Each end of a hollow shoulder beam needs a piece that holds the arm's main bearing and the servo behind it. Four a year. Datum: the swing axis at the beam's end face; x inward, y rearward, z up, mm.

Inside, the beam is 51 wide (y ±25.5) and reaches z 33, with a 2 mm bend radius along a top edge. It is open below. Its M3 screws enter from front and rear at x 9.55, z −23 and 27.

The crossed roller bearing is 41 outside and 8 wide, with its outer face at x 3; only its outer ring may be touched, beyond a diameter of 36. A 50 square cap, 3 thick, clamps it with four M3 on a 50 circle and ends flush with the beam.

The servo's face lies at x 16, its 30 mm horn reaching 5 forward. Its M3 threads: y ±14, z −29 and −39.

Loads: 15 N m bending from the arm, 15 N m servo torque.

Bearing, servo and beam must share one axis, so I mill one block from 6061 flat bar, with the seat cut in the same setting as the sides and top that fit the beam. It is 12.9 mm thick and fills the beam's width; 3 mm corners at the top clear the bend. Below, it runs to z −44 to reach the servo's lower screws.

The 41 mm seat is 7.9 mm deep for an 8 mm ring, so the cap presses on the ring before it meets the block. A 36 mm bore leaves a shoulder for the outer ring alone, and gives the 30 mm horn 3 mm of room all round. Between seat and beam wall, 5 mm of metal remains.

The servo's four screws pass through from the front, their heads in 6 mm recesses 2 mm deep. Neither the bore nor their 3.4 mm holes centre the servo: the hub that joins its horn to the bearing does, before they are tightened. They all sit below the axis, each 15 mm from their common centre, so 15 N m puts about 250 N on each. Cap and beam screws get blind M3 threads, 6 and 7 mm deep.

The model, in CadQuery:

```python
"""End block. Here x points outward, against the datum's x, so places inside the beam have negative x."""

import cadquery as cq

SIDES = (-1, 1)
PITCH = {2: 0.4, 2.5: 0.45, 3: 0.5, 4: 0.7, 5: 0.8}  # metric coarse threads
CLEAR = {2: 2.2, 2.5: 2.7, 3: 3.4, 4: 4.5, 5: 5.5}
SHEET = 2
PLATE = 3
LEAD_IN = 0.4


def both(spots):
    """Spots and their mirror images across the second coordinate's zero."""
    return [(a, side * b) for a, b in spots for side in SIDES]


SERVO_HORN_T = 5
SERVO_FACE_HOLES = both([(29, 14), (39, 14)])
BEARING_OUTSIDE, BEARING_WIDE, BEARING_SHOULDER = 41, 8, 36
NIP = 0.1
BEAM_Y = 27.5
BEAM_Z = 35
BEAM_IN_Y, BEAM_IN_Z = BEAM_Y - SHEET, BEAM_Z - SHEET
BEAM_SCREW_Z, BEAM_THREAD = (-23, 27), 7
END_FACE, END_BACK = -PLATE - NIP, -PLATE - BEARING_WIDE - SERVO_HORN_T  # the bearing's cap lies flush with the beam's end
END_T, END_DROP, END_SINK, END_CORNER = END_FACE - END_BACK, 44, 2, 3
END_SCREW_X = (END_FACE + END_BACK) / 2
SWING_CAP_CIRCLE = 50
SWING_CAP_THREAD = 6
SWING_FACE_HOLES = [(y, -x) for x, y in SERVO_FACE_HOLES]


def pilot_depth(m, thread):
    return thread + 3 * PITCH[m]


def tap(spots, m, thread):
    """Blind threads, with the tap drill's run below them."""
    return spots.cboreHole(m - PITCH[m], m, thread, depth=pilot_depth(m, thread))


def beam_outline(drop):
    """What fits inside the beam, as (y, z); the top corners clear the bend."""
    return [(-BEAM_IN_Y, -drop), (BEAM_IN_Y, -drop), (BEAM_IN_Y, BEAM_IN_Z - END_CORNER), (BEAM_IN_Y - END_CORNER, BEAM_IN_Z), (END_CORNER - BEAM_IN_Y, BEAM_IN_Z), (-BEAM_IN_Y, BEAM_IN_Z - END_CORNER)]


face = cq.Workplane("YZ", origin=(END_FACE, 0, 0))
end = face.polyline(beam_outline(END_DROP)).close().extrude(-END_T)

# A bearing's seat with its lead-in, and the bore that leaves a shoulder for the outer ring alone.
end = (
    end.copyWorkplane(face)
    .pushPoints([(0, 0)])
    .cboreHole(BEARING_SHOULDER, BEARING_OUTSIDE, BEARING_WIDE - NIP)
    .faces(">X")
    .edges("%CIRCLE")
    .chamfer(LEAD_IN)
)

end = end.copyWorkplane(face).pushPoints(SWING_FACE_HOLES).cboreHole(CLEAR[3], 6, END_SINK)
end = tap(end.copyWorkplane(face).polarArray(SWING_CAP_CIRCLE / 2, 45, 360, 4), 3, SWING_CAP_THREAD)

for side in SIDES:
    wall = cq.Workplane(cq.Plane(origin=(END_SCREW_X, side * BEAM_IN_Y, 0), xDir=(0, 0, 1), normal=(0, side, 0)))
    end = tap(end.copyWorkplane(wall).pushPoints([(z, 0) for z in BEAM_SCREW_Z]), 3, BEAM_THREAD)

result = end
```
